- Hold an upright 30 cc glue syringe, at half its height, on a moving dispensing head. The barrel is 25.4 mm outside, and its lower end already stands in a rest.
- Datum: the head's front plate, its centre line, and the level of two M3 screws that come through it from behind, 8 mm either side of the centre line.
- Barrel axis: 96 mm in front of the plate.
- A 16 mm adjusting knob lies 54 mm in front of the plate, its top 14 mm below the screws' level. Fingers or a tool must reach it from above.
- A box on the plate begins 28 mm above the screws. An air tube rises 22 mm right of the centre line, 68 mm out.
- Operators change barrels by hand, several times a shift, and may lean on one with 20 N.
- Output: 300 a year.

The barrel stands far out, with the knob between it and the plate. I make a flat arm that passes over the knob and is open above it: 8 mm plate in 6061-T6, milled in outline.

The window is 60 x 20 mm, which clears the 16 mm knob and leaves a 4 mm bar on each side. Leaning down on the barrel with 20 N gives at most 1,400 N·mm at the rear end of the straight bars, 70 mm behind the barrel's axis. Their section modulus is 2 x 4 x 8² / 6 = 85 mm³, so the stress is about 16 MPa. A sideways push is worse. The ring holds the barrel at half its height, so 20 N at the top puts 40 N on the ring. Each bar takes 20 N and bends in an S over its 40 mm: 20 x 20 / (8 x 4² / 6) = 18.8 MPa. The push and pull along the bars, 40 x 50 / 24 = 83 N, add 2.6 MPa. That makes about 21 MPa, and 6061-T6 yields only at about 240 MPa.

The ring has a 26 mm bore, which leaves a barrel 0.6 mm. A 25.5 mm bore would leave only 0.1 mm. That is too little: ordinary milling may miss the bore by 0.2 mm, and moulded barrels vary too. At 26 mm the wall is still 2.5 mm. An M4 thread on the right takes a screw to grip the barrel; the ring swells there to give the thread 6 mm. A set screw with a nylon tip would spare the plastic, but it would need a key at every change, so this is a thumb screw with a nylon tip, M4 x 10. It meets the barrel 6.6 mm in, so its head stays 3.4 mm clear of the ring. The arm itself is 28 mm wide, which keeps it clear of the air tube. Two M3 threads, 8.5 mm deep, lie in the rear edge.

CAD program (build123d, mm):

```python
"""Syringe holder. A ring for a 25.4 mm barrel, with a thread for the thumb screw that grips it; the adjusting knob is reached through the window.

x = 0 is the plate's centre line and y = 0 the knob's axis; the plate's front is y = 54, and the barrel's axis y = -42. The screws' level is z = 394.
"""

import math
from build123d import *

PITCH = {3: 0.5, 4: 0.7, 5: 0.8, 6: 1.0}
BACK = -28
CARRIAGE_EAR_TOP = 35
X_SEAT = 425
Z_SEAT = X_SEAT - CARRIAGE_EAR_TOP + BACK
TOOL_T = 10
TOOL_BACK = Z_SEAT - CARRIAGE_EAR_TOP
VALVE_PLATE_T = 8
VALVE_PLATE_FRONT = TOOL_BACK - TOOL_T - VALVE_PLATE_T
VALVE_Y = 255
SYRINGE_Y = -42
SYRINGE_D = 25.4
HOLDER_D, HOLDER_Z, HOLDER_ARM, HOLDER_SCREW_X = 31, (390, 398), 28, 8
HOLDER_BORE, HOLDER_WINDOW_Y, HOLDER_WINDOW = SYRINGE_D + 0.6, 8, (60, 20)  # the bore has room for milling's error and the barrels' spread
RIGHT = (1, 0, 0)
REAR = (0, 1, 0)


def pair(v, middle=0):
    return (middle - v, middle + v)


def grid(xs, ys, zs=0):
    """Every point that the given values make."""
    xs, ys, zs = (v if isinstance(v, (tuple, list)) else (v,) for v in (xs, ys, zs))
    return [(x, y, z) for x in xs for y in ys for z in zs]


def facing(way, points):
    """Places on a face whose outside looks that way."""
    return [Location(Plane(p, z_dir=way)) for p in points]


def rounded_face(points):
    """A face through corners (x, y) or (x, y, radius)."""
    corners = []
    for k, p in enumerate(points):
        here, radius = Vector(p[0], p[1]), p[2] if len(p) > 2 else 0
        a, b = ((Vector(q[0], q[1]) - here).normalized() for q in (points[k - 1], points[(k + 1) % len(points)]))
        half = math.radians(a.get_angle(b)) / 2
        corners.append((here + a * (radius / math.tan(half)), radius and here + (a + b).normalized() * (radius / math.sin(half) - radius), here + b * (radius / math.tan(half))))
    edges = []
    for (start, middle, end), (following, _, _) in zip(corners, corners[1:] + corners[:1]):
        if isinstance(middle, Vector):
            edges.append(Edge.make_three_point_arc(start, middle, end))
        if (following - end).length > 1e-6:
            edges.append(Edge.make_line(end, following))
    face = Face(Wire(edges))
    return face if face.normal_at().Z > 0 else -face


def drilled(*steps, point=False):
    """Cuts a hole down from the face, in steps of (diameter, depth); a blind one ends in the drill's point."""
    line, top = [(0, 0)], 0
    for d, depth in steps:
        line += [(d / 2, -top), (d / 2, -depth)]
        top = depth
    line.append((0, -top - point * steps[-1][0] / 2 * math.tan(math.radians(20))))
    add(Solid.revolve(Plane.XZ * rounded_face(line), 360, Axis.Z), mode=Mode.SUBTRACT)


def tapped(m, depth, blind=False):
    """Cuts a metric thread; a blind one is drilled three pitches deeper."""
    drilled((m, depth), *[(m - PITCH[m], depth + 3 * PITCH[m])] * blind, point=blind)


HOLDER_MID = sum(HOLDER_Z) / 2

reach = VALVE_PLATE_FRONT - VALVE_Y
with BuildPart() as holder:
    with BuildSketch(Plane.XY.offset(HOLDER_Z[0])):
        r = HOLDER_D / 2
        add(rounded_face([(-r, SYRINGE_Y - r, r - 0.5), (r, SYRINGE_Y - r, 7), (r + 3.5, SYRINGE_Y - 4, 2), (r + 3.5, SYRINGE_Y + 5, 2), (HOLDER_ARM / 2, SYRINGE_Y + 16, 10),
                          (HOLDER_ARM / 2, reach, 1), (-HOLDER_ARM / 2, reach, 1), (-HOLDER_ARM / 2, SYRINGE_Y + 16, 10), (-r, SYRINGE_Y + 6, 10)]))
        with Locations((0, SYRINGE_Y)):
            Circle(HOLDER_BORE / 2, mode=Mode.SUBTRACT)
        with Locations((0, HOLDER_WINDOW_Y)):
            SlotOverall(*HOLDER_WINDOW, rotation=90, mode=Mode.SUBTRACT)
    extrude(amount=HOLDER_Z[1] - HOLDER_Z[0])
    with Locations(*facing(REAR, grid(pair(HOLDER_SCREW_X), reach, HOLDER_MID))):
        tapped(3, 8.5, blind=True)
    with Locations(*facing(RIGHT, [(r + 3.5, SYRINGE_Y, HOLDER_MID)])):
        tapped(4, r + 3.5)  # for a thumb screw M4 x 10 with a nylon tip

result = holder.part
```
